The rocking front axle of a robot is an open-backed frame with a motor at each end. This part closes the back and holds the rear pivot bearing.

With the pivot axis as datum, in mm:

- The frame's flat seats run from 63.5 to 75.5 on each side and are 37 high, centred on the pivot. M3 threads at ±69.5 across, ±7 up.
- A flanged ball bearing, 11 across with a 12.5 flange, enters from the rear.
- The axle rocks 10° each way. A deck lies 32 above the pivot. Below, a fixed bracket foot with its nuts reaches 16 to each side and up to 19.5 below the pivot; a strip reaches 25 to each side, its top 23 below.
- The bearing carries about 66 N vertically at rest, and up to 50 N along the pivot. The wheels push at the floor, 47 below the pivot; the front bearing is 45 ahead of this one.
- Indoors, 2,000 a year.

A flat plate of 2 mm 5052-H32 is enough, since the weight it carries lies in its own plane. With 66 N between screws 139 mm apart, the section through the bearing hole sees about 14 MPa. Reversing at peak torque, the front wheels push along the pivot with up to 50 N; even if this plate took it alone, that would add about 153 MPa. As they push 47 mm below the pivot and the bearings are 45 mm apart, they also put a further 52 N on this bearing vertically, or 11 MPa. The sum, about 178 MPa, is still within the yield of 193.

The plate is 150 mm wide, which keeps it on the frame's flat seats. Its upper corners rise to 31 mm at full swing, below the deck at 32.

Underneath, a notch 9 mm high runs from ±51 mm at the edge to ±16 mm at its top. A straight edge would swing down to 21.6 mm at the foot's side and strike it.

The outline and the 3.4 mm screw holes are laser-cut. The bearing's seat is then drilled and reamed to 10.99 mm for a press fit, with a chamfer on the rear face to start the ring. The seat is plugged while the plate is anodised.

The model, in OpenSCAD:

```openscad
// Swing plate, drawn flat: the pivot is the z axis, y points up and z to the rear.

$fn = 96;

SHEET = 2;
M3_CLEAR = 3.4;
CORNER_R = 1;
FRAME_H = 37;
FRAME_NOTCH = [51, 16];
FRAME_NOTCH_H = 9;
RETURN_SCREW_X = 69.5;
RETURN_SCREW_PITCH = 14;
PLATE_HALF = 75;
BEARING_SEAT = 10.99;
SEAT_MOUTH = 11.6;
eps = 0.01;

function both_sides(half) =
    concat(half, [for (i = [len(half) - 1 : -1 : 0]) [-half[i][0], half[i][1]]]);

// Outline of the plate about the pivot; the notch clears the bracket's foot and the strip below.
function notched_wall(half) =
    let (low = -FRAME_H / 2)
    both_sides([
        [FRAME_NOTCH[1], low + FRAME_NOTCH_H],
        [FRAME_NOTCH[0], low],
        [half, low],
        [half, -low]
    ]);

RETURN_SCREWS = [
    for (side = [1, -1], way = [1, -1])
        [side * RETURN_SCREW_X, way * RETURN_SCREW_PITCH / 2]
];

// Rounds the outer and the inner corners.
module rounded(r) {
    offset(r = r) offset(delta = -r)
        offset(r = -r) offset(delta = r)
            children();
}

module plate_face() {
    difference() {
        rounded(2 * CORNER_R)
            polygon(notched_wall(PLATE_HALF));
        for (p = RETURN_SCREWS)
            translate(p) circle(d = M3_CLEAR);
    }
}

module bearing_seat() {
    mouth_depth = (SEAT_MOUTH - BEARING_SEAT) / 2;
    translate([0, 0, -eps])
        cylinder(d = BEARING_SEAT, h = SHEET + 2 * eps);
    // 90 degree countersink
    translate([0, 0, SHEET - mouth_depth])
        cylinder(r1 = BEARING_SEAT / 2, r2 = SEAT_MOUTH / 2 + eps, h = mouth_depth + eps);
}

difference() {
    linear_extrude(SHEET) plate_face();
    bearing_seat();
}
```
